This body links a robot wrist's roll drive to its bend drive and encloses the gears between them.

Datum: the crossing of both axes; X toward the forearm, Y along the bend axis.
- X 200: roll output, pilot 100 mm, twelve M10 on 134 mm, an 8 mm dowel at 68 mm radius.
- Y 95: bend reducer, spigot 160 x 25 mm, twelve M8 on 190 mm.
- Y -80 to -90: carries a 60 mm bearing ring; to -101, a sleeve of 52 mm bore.
- Inside: mitre gears 94 mm across, a 68 x 15 mm bearing from X 105 and behind it a sleeve, its 90 mm flange at X 189, a 42 x 12 mm bearing from Y -58 outward.
- Outside: a 36 x 34 mm rubber pad glued under the neck at X 123, and a zero mark each for roll (J4) and bend (J5).
- A yoke swings round it at 80 mm radius up to Y 40, and at 146 mm beyond.
- Payload 1,619 N, 900 N m; roll peak 2,800 N m, bend peak 2,700 N m.
- Greased inside, oil mist outside. Low weight matters. 300 a year.

Two round bodies crossing at the datum follow the gears closely: a barrel along Y and a neck along X. At 300 a year I sand-cast them as one piece on one core. A356-T6 keeps weight down at the end of the arm.

The barrel is 152 mm outside, 4 mm inside the yoke's sweep, and 136 mm inside, so its wall is 8 mm. Past Y 42 it widens to the reducer's 214 mm flange.

The neck is 114 mm outside. Bored to 68 mm for the bearing, it sees (900 + 1,619 x 0.18) N m / 127,000 mm³ = 9 MPa in bending from the payload at rest. At the bend peak this grows to (2,700 + 1,619 x 0.18) N m / 127,000 mm³ = 23.6 MPa, and the roll peak adds 2,800 N m / 254,000 mm³ = 11 MPa in shear. Together that is √(23.6² + 3 x 11²) = 30 MPa, under a fifth of the alloy's yield of about 165 MPa, which favours stiffness.

Bearing seats, pilots and faces are milled from three sides. The M8 threads are 22 mm deep because aluminium is soft. The dowel gets a slot that points at the pilot, so the pilot centres and the dowel only clocks. Tapped holes in neck and barrel serve the grease.

CAD program (FreeCAD, mm):

```python
"""Wrist housing."""

import math
import FreeCAD as App
import Part
from FreeCAD import Vector

WAYS = {"+X": ((1, 0, 0), (0, 1, 0)), "+Y": ((0, 1, 0), (-1, 0, 0)), "-Y": ((0, -1, 0), (1, 0, 0)),
        "+Z": ((0, 0, 1), (1, 0, 0)), "-Z": ((0, 0, -1), (1, 0, 0))}
MIDDLE = ((0, 0),)
PITCH = {8: 1.25, 10: 1.5, 16: 2}


def facing(way, x=0, y=0, z=0):
    """The plane through a point that looks one way; on upright planes v is up."""
    normal, u = Vector(*WAYS[way][0]), Vector(*WAYS[way][1])
    return App.Placement(Vector(x, y, z), App.Rotation(u, normal.cross(u), normal, "ZXY"))


def offset(plane, distance):
    """A plane moved along its normal."""
    return plane * App.Placement(Vector(0, 0, distance), App.Rotation())


def polar(r, angle):
    return r * math.cos(math.radians(angle)), r * math.sin(math.radians(angle))


def ring(d, count, start=0):
    return tuple(polar(d / 2, start + 360 * k / count) for k in range(count))


def turned(plane, points, corners):
    """Revolves a half section (radius, height) and sets it at each point of a plane."""
    profile = Part.makePolygon([Vector(r, 0, z) for r, z in corners + corners[:1]])
    solid = Part.Face(profile).revolve(Vector(0, 0, 0), Vector(0, 0, 1), 360)
    return [solid.transformed((plane * App.Placement(Vector(u, v, 0), App.Rotation())).toMatrix()) for u, v in points]


def holes(plane, points, d, depth, pitch=0, tip=20):
    """Drilled or tapped holes."""
    r, core = d / 2, round(d - pitch, 1) / 2
    deep = depth + 2 * pitch  # how deep the drill goes at its full diameter
    corners = [(0, 1), (r, 1), (r, -depth)]
    if core < r:
        corners += [(core, -depth), (core, -deep)]
    corners.append((0, -deep - core * math.tan(math.radians(tip))))
    return turned(plane, points, corners)


def seat(plane, d, depth=0, inner=0):
    """A spot face, a bore, or the room round a spigot."""
    r, spigot = d / 2, inner / 2
    if inner:
        corners = [(spigot - LEAD, 0), (spigot - LEAD, 1), (r, 1), (r, -depth), (spigot, -depth), (spigot, -LEAD)]
    elif depth:
        corners = [(0, 1), (r + LEAD, 1), (r + LEAD, 0), (r, -LEAD), (r, -depth), (0, -depth)]
    else:
        corners = [(0, OVER), (r, OVER), (r, 0), (0, 0)]
    return turned(plane, MIDDLE, corners)


def slot(plane, point, d, depth):
    """For a dowel: it points at the pilot, so that the pilot centres and the dowel only clocks."""
    half = (d + SLOT_PLAY) / 2
    sections = []
    for z, r in ((-depth, half), (-LEAD, half), (LEAD, half + 2 * LEAD)):
        a, b = Vector(SLOT_RUN, -r, z), Vector(SLOT_RUN, r, z)
        c, e = Vector(-SLOT_RUN, r, z), Vector(-SLOT_RUN, -r, z)
        sections.append(Part.Wire([Part.Arc(a, Vector(SLOT_RUN + r, 0, z), b).toShape(),
                                   Part.LineSegment(b, c).toShape(),
                                   Part.Arc(c, Vector(-SLOT_RUN - r, 0, z), e).toShape(),
                                   Part.LineSegment(e, a).toShape()]))
    turn = App.Rotation(Vector(0, 0, 1), math.degrees(math.atan2(point[1], point[0])))
    place = plane * App.Placement(Vector(point[0], point[1], 0), turn)
    return [Part.makeLoft(sections, True, True).transformed(place.toMatrix())]


def tapped(plane, points, d, depth):
    return holes(plane, points, d, depth, PITCH[d])


def tapped_through(plane, points, d, thickness):
    return tapped(plane, points, d, thickness + 3 * PITCH[d])


def zero_mark(plane):
    """One of two witness marks that stand in line at an axis's zero."""
    return holes(plane, MIDDLE, 3, 2)


def bearing_seat(plane, size, depth=0):
    """An N6 bore for a bearing (bore, outside, width)."""
    return seat(plane, size[1] - PRESS, depth or size[2])


def clamping_holes(plane, points, depth):
    """Holes for the screws that hold a casting on the mill, their heads sunk under the finished face."""
    top = offset(plane, OVER)
    return holes(top, points, FIXTURE, depth + OVER) + holes(top, points, FIXTURE_HEAD, OVER + 6, tip=31)


STOCK, LEAD, OVER = 3, 0.5, 12  # machining stock, lead-in chamfer, room cleared over a seat
PRESS = 0.012
FIXTURE = 7
FIXTURE_HEAD = 18
BLEND = 6
SLOT_PLAY, SLOT_RUN = 0.04, 1  # a dowel's play across its slot, and its room to each end
J4_OUT, J4_PILOT, J4_OUT_SCREW, J4_OUT_BOLTS, J4_DOWEL = 40, 100, 10, ring(134, 12, 15), (0, 68)
J5_FLANGE, J5_SPIGOT, J5_BACK, J5_SCREW, J5_BOLTS = 214, 160, 25, 8, ring(190, 12, 15)
PILOT = 6
SOFT_THREAD = 2.75
OUT_DOWEL = (8, 16)

FOREARM_FRONT = 240
B6008 = (40, 68, 15)
B6812 = (60, 78, 10)
B6004 = (20, 42, 12)
NECK_D, NECK_BORE, WRIST_FLANGE_D, WRIST_FLANGE_T, WRIST_BACK = 114, 62, 166, 24, FOREARM_FRONT - J4_OUT
BARREL_D = 152
BARREL_ROOM = 136
BARREL_Y = -76
J5_FACE = 95
CASE_IN = -80
SEAL_LAND = (52, 11)
SPIGOT_Y = CASE_IN - B6812[2] - SEAL_LAND[1]
WRIST_NECK = ((0, NECK_D / 2), (175, NECK_D / 2, 3), (180, WRIST_FLANGE_D / 2, 2), (WRIST_BACK + 4, WRIST_FLANGE_D / 2))
WRIST_BARREL = ((SPIGOT_Y - STOCK, 34), (BARREL_Y, 34), (BARREL_Y + 6, BARREL_D / 2, 6), (42, BARREL_D / 2, 4),
                (50, J5_FLANGE / 2, 5), (J5_FACE + 5, J5_FLANGE / 2))
J5_MOUNT = facing("+Y", y=J5_FACE)
NECK_BEARING_X = 105
SPINDLE_BEARING_Y = -58
SLEEVE_FLANGE = 90
SLEEVE_FLANGE_T = 4
WRIST_DRAIN = tapped(facing("+Z", 90, 0, NECK_D / 2), MIDDLE, 10, (NECK_D - NECK_BORE) / 2 + 6)
BARREL_DRAIN = tapped_through(facing("-Z", 0, 14, -BARREL_D / 2), MIDDLE, 16, (BARREL_D - BARREL_ROOM) / 2)
WRIST_SPIGOT, WRIST_SEAT = facing("-Y", y=SPIGOT_Y), facing("+X", WRIST_BACK)
PILOT_FLOOR = WRIST_BACK - PILOT - 1
WRIST_TAPS = tapped_through(WRIST_SEAT, J4_OUT_BOLTS, J4_OUT_SCREW, WRIST_FLANGE_T)
MARK_LUGS = ((182, 202, -89, -66, 34), (78, 102, -70, -44, 14))  # J4 and J5: x and y from and to, half height
NECK_PAD = (36, 34)
NECK_SEAT = facing("-Z", 123, 0, -NECK_D / 2 - 2)
WRIST_HOLES = WRIST_TAPS + BARREL_DRAIN
for x0, x1, y0, y1, half_height in MARK_LUGS:
    WRIST_HOLES += zero_mark(facing("-Y", (x0 + x1) / 2, y0))
WRIST_CUTS = [
    *seat(J5_MOUNT, J5_FLANGE + 6),
    *seat(J5_MOUNT, J5_SPIGOT, J5_BACK + 1),
    *seat(WRIST_SPIGOT, 76),
    *seat(WRIST_SPIGOT, 104, SEAL_LAND[1], SEAL_LAND[0] + 0.04),
    *seat(offset(WRIST_SPIGOT, -SEAL_LAND[1]), 104, B6812[2], B6812[0] + PRESS),
    *bearing_seat(WRIST_SPIGOT, B6004, SPINDLE_BEARING_Y - SPIGOT_Y),
    *seat(facing("-Y", y=SPINDLE_BEARING_Y), 36, 8),
    *seat(WRIST_SEAT, WRIST_FLANGE_D + 34),
    *seat(WRIST_SEAT, J4_PILOT, PILOT + 1),
    *slot(WRIST_SEAT, (-J4_DOWEL[0], J4_DOWEL[1]), OUT_DOWEL[0], OUT_DOWEL[1] / 2 + 3),
    *bearing_seat(facing("+X", PILOT_FLOOR), B6008, PILOT_FLOOR - NECK_BEARING_X),
    *seat(facing("+X", PILOT_FLOOR), SLEEVE_FLANGE + 1, SLEEVE_FLANGE_T),
]
J5_TAPS = tapped(J5_MOUNT, J5_BOLTS, J5_SCREW, SOFT_THREAD * J5_SCREW)
WRIST_JIG = clamping_holes(J5_MOUNT, tuple(polar(95, a) for a in range(-120, 121, 30)), 58)


def outline(plane, corners):
    """A closed figure through corners (u, v) or (u, v, radius)."""
    points, runs = [Vector(c[0], c[1], 0) for c in corners], []
    for k, corner in enumerate(corners):
        p = points[k]
        if len(corner) < 3:
            runs.append([p])
            continue
        a = (points[k - 1] - p).normalize()
        b = (points[(k + 1) % len(points)] - p).normalize()
        half = a.getAngle(b) / 2
        back = corner[2] / math.tan(half)
        runs.append([p + a * back, p + (a + b).normalize() * (corner[2] / math.sin(half) - corner[2]), p + b * back])
    runs = [[plane.multVec(p) for p in run] for run in runs]
    edges = []
    for run, after in zip(runs, runs[1:] + runs[:1]):
        if len(run) == 3:
            edges.append(Part.Arc(*run).toShape())
        if (after[0] - run[-1]).Length > 1e-6:
            edges.append(Part.LineSegment(run[-1], after[0]).toShape())
    return Part.Wire(edges)


def pad(plane, u0, u1, v0, v1, r, heights, taper):
    """A block with round corners that narrows to each side of its plane."""
    sections = []
    for h in heights:
        s = abs(h) * math.tan(math.radians(taper))
        sections.append(outline(offset(plane, h), [(u0 + s, v0 + s, r - s), (u1 - s, v0 + s, r - s),
                                                   (u1 - s, v1 - s, r - s), (u0 + s, v1 - s, r - s)]))
    return Part.makeLoft(sections, True, True)


def round_body(stations, along="X"):
    """A round body, from stations (place along the axis, radius, blend)."""
    plane, axis = (App.Placement(), Vector(1, 0, 0)) if along == "X" else (facing("+X"), Vector(0, 1, 0))
    profile = outline(plane, ((stations[0][0], 0), *stations, (stations[-1][0], 0)))
    return Part.Face(profile).revolve(Vector(0, 0, 0), axis, 360)


def wrist_core():
    spigot_room = J5_SPIGOT / 2 - STOCK
    return [round_body(((-52, BARREL_ROOM / 2), (72, BARREL_ROOM / 2), (72, spigot_room), (150, spigot_room)), "Y"),
            round_body(((0, NECK_BORE / 2), (260, NECK_BORE / 2)))]


def wrist_casting():
    casting = round_body(WRIST_BARREL, "Y").fuse(round_body(WRIST_NECK))
    # the corner where the neck meets the barrel is the only one that is neither straight nor round
    corners = [e for e in casting.Edges if isinstance(e.Curve, Part.BSplineCurve)]
    casting = casting.makeFillet(BLEND / 2, corners)
    pads = [pad(App.Placement(), *plan, 4, (-half, 0, half), 1.5) for *plan, half in MARK_LUGS]
    w, h = NECK_PAD[0] + 6, NECK_PAD[1] + 6
    pads.append(pad(offset(NECK_SEAT, -10), -w / 2, w / 2, -h / 2, h / 2, 6, (0, 10), 10))
    return casting.fuse(pads).cut(wrist_core())


housing = wrist_casting()
housing = housing.cut(WRIST_CUTS)
housing = housing.cut(WRIST_JIG + J5_TAPS + WRIST_HOLES + WRIST_DRAIN)

result = housing.removeSplitter()
Part.show(result)
```
